Requirements for the rotating part of a chip-cooling fan, 20,000 a year:

- Driven by a rotor cup 15 across and 4.8 high, at 6,000 rpm, anticlockwise seen from the inlet. The motor's bearing must not take a press force.
- Draws air in from above and drives it down toward the floor of a round pocket 39 across. Aim: 2.5 CFM in free flow.
- Heights from that floor: cup top at 7.3; surrounding fins end at 8.3; nothing above 10.3.
- Below it: the motor's mount, 0.5 high, with a wire hook up to 1.75 at radius 13 to 15, and screw heads up to 1.8, 3.2 across, at radius 16.
- Those screws must be reachable from above with this part in place.
- Warm air, 45 °C at the inlet; flame-retardant.

It sits in a server's network card, where it runs day and night.

Warm air, constant running and the flame rating lead to PBT with 30% glass in a flame-retardant V-0 grade (the ordinary grade isn't), injection-moulded in one piece.

The diameter is 37 mm, which leaves 1 mm to the pocket's wall. Nine blades stand at 40° pitch, and at any one radius each covers less than 29°. So they don't overlap, and a plain two-plate mould opens straight. The same gaps admit the screwdriver: at radius 16 they are about 4.4 mm wide, against 3.2 mm heads.

Above and between the blades the mould's upper half forms the hub's side, which widens downward by 0.5°. Beneath the blades only the lower half can form it, and the same taper would catch there by up to 0.04 mm. So the side beneath each blade narrows downward by 0.5°. Toward the rim these reliefs reach 0.5 mm further at each end, so that the mould's halves close on a taper. They leave at least 0.8 mm of wall round the bore.

Each blade drops 4.1 mm from leading to trailing edge at every radius. As the chord grows outward, the pitch flattens from roughly 45° at the hub to 25° at the tip, which suits the higher speed there. The undersides stay at least 0.8 mm above the screw heads.

The hub is 17 mm across and ends level with the fins. Its bore leaves 0.1 mm round the cup for glue. Three small ribs overlap the cup by 0.04 mm and centre it, so it needs only a light push.

CAD program (FreeCAD, mm):

```python
"""Impeller, inlet up; z = 0 is the hub's lower rim, 1.9 above the pocket's floor."""

import FreeCAD as App
import Part
from FreeCAD import Vector
from math import cos, radians, sin, tan

DRAFT = 0.5
ROTOR_D = 15
GLUE_GAP, CRUSH_RIBS, CRUSH_R, CRUSH = 0.1, 3, 0.4, 0.04  # the hub's seat on the rotor
FAN_D, HUB_D, HUB_H, HUB_WALL, BLADES = 37, 17, 6.4, 1, 9
BLADE_ZS, BLADE_CAMBER = (6, 1.9), 0.4  # upper face at the leading and the trailing edge
BLADE_ROWS = [(8, 113, 86, 1.4), (10.8, 109, 87, 1.3), (13.5, 111, 88, 1.2), (16.2, 115, 91, 1.1), (19.2, 123, 94, 1)]  # radius, angles of both edges, depth
RELIEF_LEAN = 0.5  # the reliefs' ends lean out by this toward the rim, so that the mould's halves close on a taper


def polar(r, angle):
    return Vector(r * cos(radians(angle)), r * sin(radians(angle)), 0)


def above_chord(a, b, points):
    """Points given as (distance from a toward b, height)."""
    along = (b - a).normalize()
    return [a + along * x + Vector(0, 0, z) for x, z in points]


def make_blade():
    sections = []
    for r, lead, trail, depth in BLADE_ROWS:
        a, b = polar(r, lead), polar(r, trail)
        chord = (b - a).Length
        upper = above_chord(a, b, [(0, BLADE_ZS[0]), (chord / 2, sum(BLADE_ZS) / 2 + BLADE_CAMBER), (chord, BLADE_ZS[1])])
        lower = [p - Vector(0, 0, depth) for p in upper]
        section = Part.Wire([
            Part.Arc(upper[0], upper[1], upper[2]).toShape(),
            Part.LineSegment(upper[2], lower[2]).toShape(),
            Part.Arc(lower[2], lower[1], lower[0]).toShape(),
            Part.LineSegment(lower[0], upper[0]).toShape(),
        ])
        sections.append(section)
    blade = Part.makeLoft(sections, True, False, False, 8)
    return blade.common(Part.makeCylinder(FAN_D / 2, HUB_H))


def make_hub():
    hub = Part.makeCone(HUB_D / 2 + HUB_H * tan(radians(DRAFT)), HUB_D / 2, HUB_H)
    top_edges = [e for e in hub.Edges if e.BoundBox.ZMin > HUB_H / 2]
    return hub.makeFillet(0.3, top_edges)


def make_relief():
    """What the hub's side loses beneath a blade, so that it narrows downward there; the top hides in the blade."""
    r, lead, trail, depth = BLADE_ROWS[0]
    a, b = polar(r, lead), polar(r, trail)
    chord = (b - a).Length
    top = [(0, BLADE_ZS[0] - depth + 0.2), (chord / 2, sum(BLADE_ZS) / 2 + BLADE_CAMBER - depth / 2), (chord, BLADE_ZS[1] - depth / 2)]
    points = above_chord(a, b, [(-RELIEF_LEAN, 0), *top, (chord + RELIEF_LEAN, 0)])
    outward = Vector(0, 0, 1).cross(b - a).normalize()
    relief = Part.Face(Part.makePolygon(points + points[:1])).extrude(outward * 2)
    return relief.cut(Part.makeCone(HUB_D / 2 - HUB_H * tan(radians(DRAFT)), HUB_D / 2, HUB_H))


def hub_hollow():
    """Room for the rotor's cup and its glue; three crush ribs centre the cup."""
    depth = HUB_H - HUB_WALL
    hollow = Part.makeCylinder(ROTOR_D / 2 + GLUE_GAP, depth)
    rib = Part.makeCylinder(CRUSH_R, depth, Vector(ROTOR_D / 2 + CRUSH_R - CRUSH, 0, 0))
    for i in range(CRUSH_RIBS):
        hollow = hollow.cut(rib.rotated(Vector(0, 0, 0), Vector(0, 0, 1), i * 360 / CRUSH_RIBS))
    return hollow


impeller = make_hub()
blade, relief = make_blade(), make_relief()
for i in range(BLADES):
    impeller = impeller.cut(relief.rotated(Vector(0, 0, 0), Vector(0, 0, 1), i * 360 / BLADES))
    impeller = impeller.fuse(blade.rotated(Vector(0, 0, 0), Vector(0, 0, 1), i * 360 / BLADES))

result = impeller.cut(hub_hollow())
Part.show(result)
```
